Design the rotating disc of a spring-applied holding brake in a small servo motor. It turns with the shaft and is clamped between two flat steel plates when the power fails.

Requirements, with radii from the shaft axis:

- hold at least 0.32 N m with a clamping force of 56 N, even when friction has dropped;
- slide freely on a steel hub with 12 straight-sided teeth, root radius 6.6 mm and tip radius 7.8 mm, 2.1 mm wide at the root and 1.5 mm at the tip; the hub ends 1 mm short of one of the plates;
- stay inside three fixed posts whose nearest point is at 12.79 mm;
- bear on plates that are flat from 8.3 mm radius outward;
- run at 6,000 rpm with 0.2 mm of total clearance when released; that clearance is not adjusted, so the disc's thickness counts to 0.01 mm;
- add little inertia, and work beside a motor body at 96 °C.

Yearly quantity: 20,000.

Friction, low inertia and heat all point to a solid disc of fibre-filled phenolic friction compound, with no steel carrier and no bond line. It is hot-pressed, faced on both sides to 3.2 mm and broached.

The outside is 25 mm, which clears the posts by 0.29 mm. Both faces are relieved by 0.2 mm inside 21 mm, so the disc bears only at its rim, at 11.5 mm mean radius. Bearing over all the flat plate would bring that down to about 10.5 mm. With a friction of 0.45, two faces hold 2 x 0.45 x 56 x 0.0115 = 0.58 N m; at 60% of that friction, 0.35 N m still meets the need. The pressure is 56 / 144 = 0.39 MPa.

The spline hole follows the hub's teeth with 0.04 mm on each flank, enough to slide and little enough to limit rocking. At 0.58 N m the twelve flanks share 81 N over about 2 mm of length, roughly 3 MPa, so the compound can carry the teeth itself.

The model, in build123d:

```python
"""Friction disc. Solid friction compound, relieved so that it bears only at its rim; stock is what facing and broaching take."""

import math
from build123d import *

SPLINES, SPLINE_R, SPLINE_W = 12, (6.6, 7.8), (2.1, 1.5)  # root and tip
FLANK_PLAY, CREST_PLAY = 0.04, 0.15
DISC_T = 3.2
DISC_D = 25
DISC_FACE_BORE = 21
DISC_RELIEF = 0.2


def polar(radius, angle):
    return radius * math.cos(math.radians(angle)), radius * math.sin(math.radians(angle))


def turned(*points):
    """Half a section through the axis, from (radius, z) points."""
    with BuildSketch(Plane.XZ) as section:
        Polygon(*points, align=None)
    return section.sketch


def spline_outline(flank_play=0, crest_play=0):
    """The hub's teeth, or with play the hole of the disc that slides on them."""
    (root, tip), (foot, crest) = SPLINE_R, SPLINE_W
    lean = (foot - crest) / 2 / (tip - root)
    side = [(x, foot / 2 - lean * (x - root) + flank_play * math.hypot(1, lean)) for x in (root + crest_play, tip + crest_play)]
    tooth = [*[(x, -y) for x, y in side], *reversed(side)]
    return [polar(math.hypot(x, y), 360 * k / SPLINES + math.degrees(math.atan2(y, x))) for k in range(SPLINES) for x, y in tooth]


stock = 0

face, web = DISC_FACE_BORE / 2, DISC_FACE_BORE / 2 - DISC_RELIEF - stock
with BuildPart() as disc:
    revolve(turned((0, DISC_RELIEF), (web, DISC_RELIEF), (face, -stock), (DISC_D / 2, -stock), (DISC_D / 2, DISC_T + stock), (face, DISC_T + stock),
                   (web, DISC_T - DISC_RELIEF), (0, DISC_T - DISC_RELIEF)), Axis.Z)
    with BuildSketch():
        Polygon(*spline_outline(FLANK_PLAY - stock, CREST_PLAY - stock), align=None)
    extrude(amount=DISC_T, mode=Mode.SUBTRACT)

result = disc.part
```
